Forty times a year we need to close the motor end of a coupling guard, with a piece that stays on the steel deck when the guard is lifted away. The guard's open end is 128 mm wide and 214 mm high, with 38 mm top corners. Taking the front face of the motor's nose as zero, the guard begins 4 mm ahead of it. The nose is 90 mm across at that face and widens to 110 mm at 6 mm behind it; its axis is 142 mm above the deck. The motor is slid in along its axis after this piece is in place, with its half of the coupling, 95 mm across, already on the shaft. Fingers must not get past to the turning coupling, and people will knock against it.

The piece stands on the deck by its lower edge alone, so it needs its own stiffness. I use 6 mm S235 plate, 27 times as stiff as 2 mm sheet, welded to the deck and painted with it.

It occupies the space from 3 mm behind the nose's face to 3 mm ahead of it, which leaves 1 mm to the guard, so the guard lifts freely. At the plate's rear face the nose is 100 mm across; a 104 mm bore leaves a 2 mm gap there, too narrow for a finger, and still lets the motor slide in. The outline matches the guard's end. The bore leaves 12 mm of plate at each side and 20 mm above. Laser cutting makes the whole shape, but it leaves sharp edges. People will knock against them, so the sides and top are broken by 0.4 mm on both faces before the plate is welded on. The lower edge stays square for its weld.

CAD program (build123d, mm):

```python
"""Guard shield. x = 0 is its rear face, 3 mm behind the face of the motor's nose, and x runs toward the guard; z = 0 is the deck."""

from functools import cache
from build123d import *

X, Y, Z = Vector(1, 0, 0), Vector(0, 1, 0), Vector(0, 0, 1)
CUT = Mode.SUBTRACT


def at(point, axis=Z, turn=0):
    """The place of a piece whose own z runs along axis. Its own x lies along y if the axis is x, else along x."""
    axis = Vector(axis).normalized()
    first = Y if abs(axis.X) > 0.999 else X
    return Plane(point, first - axis * first.dot(axis), axis).location * Rot(Z=turn)


HIGH_Z = 775
PAD_T = 10
MOTOR_H = 132
AXIS_Z = HIGH_Z + PAD_T + MOTOR_H
GUARD_W = 128
GUARD_H = 214
GUARD_R = 36
GUARD_T = 2
SHUTTER = (60, 6)
SHIELD_BORE = 104
PLATE_EDGE = 0.4


def across(x):
    """Sketch plane (y, z) at x; it extrudes toward +x."""
    return Plane.YZ.offset(x)


def prism(points, plane, amount, mode=Mode.ADD, r=0):
    """Extrudes an outline. A corner's third number, or else r, is its radius."""
    with BuildSketch(plane) as sketch:
        flat = [p[:2] for p in points]
        area = sum(a[0] * b[1] - a[1] * b[0] for a, b in zip(flat, flat[1:] + flat[:1]))
        Polygon(*(flat if area > 0 else flat[::-1]), align=None)
        for p in points:
            if radius := (p[2] if len(p) > 2 else r):
                fillet(sketch.vertices().sort_by_distance((p[0], p[1], 0))[0], radius)
    extrude(sketch.sketch, amount, dir=plane.z_dir, mode=mode)


def rods(d, starts, axis, length, mode=Mode.ADD):
    with Locations(*[at(p, axis) for p in starts]):
        Cylinder(d / 2, length, align=(Align.CENTER, Align.CENTER, Align.MIN), mode=mode)


def hole(d, mouth, axis, depth):
    rods(d, [mouth], axis, depth, CUT)


@cache
def make_guard_shield():
    w, r = GUARD_W / 2, GUARD_R + GUARD_T
    with BuildPart() as part:
        prism([(w, 0), (w, GUARD_H, r), (-w, GUARD_H, r), (-w, 0)], across(0), SHUTTER[1])
        first, *_, last = part.edges().group_by(Axis.X)
        chamfer([edge for edge in first + last if edge.center().Z > PLATE_EDGE], PLATE_EDGE)  # the lower edge stays square for its weld
        hole(SHIELD_BORE, (0, 0, AXIS_Z - HIGH_Z), X, SHUTTER[1])
    return part.part


result = make_guard_shield()
```
